Two of these wheels go into each door operator, so 6,000 a year. Each is driven by a 14-tooth sprocket and should turn at 0.44 of its speed.

The chain is ANSI 410: 12.7 pitch, 7.75 rollers, 3.18 between the inner plates. The wheel is carried by a steel hub with a 38 spigot and a shoulder, and must run true on it. From the wheel's axis it is 86 to the wall and 154 to a parallel shaft, which carries an equal wheel in the next plane.

At worst the chain pulls 1.05 kN. The drive runs open in dry rooms, about 20 door cycles a day.

Fourteen over 0.44 gives 32 teeth, with a pitch radius of 64.8 and tips at 68. That leaves 18 to the wall, and two such wheels fit between the shafts.

The wheel is cut by laser from 3 mm S355, which can be welded to the hub. The bore is 38.2, so it slips over the spigot. By itself that gap lets the wheel sit 0.1 off centre and run out by 0.2, so a jig must centre its teeth on the hub's bore while it is welded. The tooth gaps follow ISO 606.

Plate of 3 mm would leave the chain under 0.2 in all, so turning takes 0.1 off each side round the teeth. At 2.8 they have 0.38 of play. The same cut bevels them to 1.3 at the tips, which leads the chain on.

If one tooth took the whole pull, the roller would press with 1,050 / (7.75 × 2.8) = 48 MPa. The teeth stay unhardened, so wear over the years is to be tested.

The part in FreeCAD (millimetres):

```python
"""Large sprocket."""

from math import cos, radians, sin
import FreeCAD as App
import Part
from FreeCAD import Vector

PLATE = 3
WELD_GAP = 0.2  # a laser-cut bore over its spigot
PITCH = 12.7
ROLLER = 7.75
LARGE = 32
TOOTH_RELIEF, TOOTH_TIP, TOOTH_CHAMFER = 0.1, 3.2, (4.4, 0.75)  # ISO 606: off each face of the plate; over the pitch circle; high, deep
SPIGOT = 38

ORIGIN = Vector(0, 0, 0)
Z = Vector(0, 0, 1)


def pitch_radius(teeth):
    return PITCH / 2 / sin(radians(180 / teeth))


def turned(*corners):
    """A round piece from its half section, as (radius, z)."""
    points = [Vector(r, 0, z) for r, z in corners]
    return Part.Face(Part.makePolygon(points + points[:1])).revolve(ORIGIN, Z, 360)


def sprocket_blank(teeth, thickness, spigot):
    """Plate wheel for 1/2 in roller chain, with the tooth gap of ISO 606; a roller seat lies on +x."""
    r, seat, half, flank = pitch_radius(teeth), 0.51 * ROLLER, 65 - 45 / teeth, 0.15 * ROLLER * (teeth + 2)
    start = radians(180 - half)

    def rise(length):
        """The point this far along the flank from the end of the seat."""
        angle = start + length / flank
        return (
            (seat + flank) * cos(start) - flank * cos(angle),
            (seat + flank) * sin(start) - flank * sin(angle),
        )

    (x0, y0), (x1, y1), (x2, y2) = rise(0), rise(3.5), rise(7)

    def at(x, y):
        return Vector(r + x, y, -thickness)

    outline = [
        Part.Arc(at(x0, -y0), at(-seat, 0), at(x0, y0)),
        Part.Arc(at(x0, y0), at(x1, y1), at(x2, y2)),
        Part.LineSegment(at(x2, y2), at(PITCH, 0)),
        Part.LineSegment(at(PITCH, 0), at(x2, -y2)),
        Part.Arc(at(x2, -y2), at(x1, -y1), at(x0, -y0)),
    ]
    gap = Part.Face(Part.Wire([curve.toShape() for curve in outline])).extrude(Vector(0, 0, 2 * thickness))
    gaps = [gap.rotated(ORIGIN, Z, 360 / teeth * i) for i in range(teeth)]

    base = Vector(0, 0, -thickness / 2)
    disc = Part.makeCylinder(r + TOOTH_TIP, thickness, base)
    bore = Part.makeCylinder((spigot + WELD_GAP) / 2, thickness, base)
    return disc.cut(bore).cut(gaps)


def tooth_side(teeth):
    """A wheel's turned side, from the tips inward, as (radius, depth under the plate's face)."""
    r, (high, deep) = pitch_radius(teeth), TOOTH_CHAMFER
    return [(r + TOOTH_TIP + high / 4, TOOTH_RELIEF + 1.25 * deep), (r + TOOTH_TIP - high, TOOTH_RELIEF), (r - 6, TOOTH_RELIEF), (r - 6.5, 0)]


teeth = LARGE
thickness = PLATE
spigot = SPIGOT

cut = [(r, thickness / 2 - depth) for r, depth in tooth_side(teeth)]
waste = turned(*cut, (cut[0][0], thickness))

result = sprocket_blank(teeth, thickness, spigot).cut(waste).cut(waste.mirror(ORIGIN, Z))
Part.show(result)
```
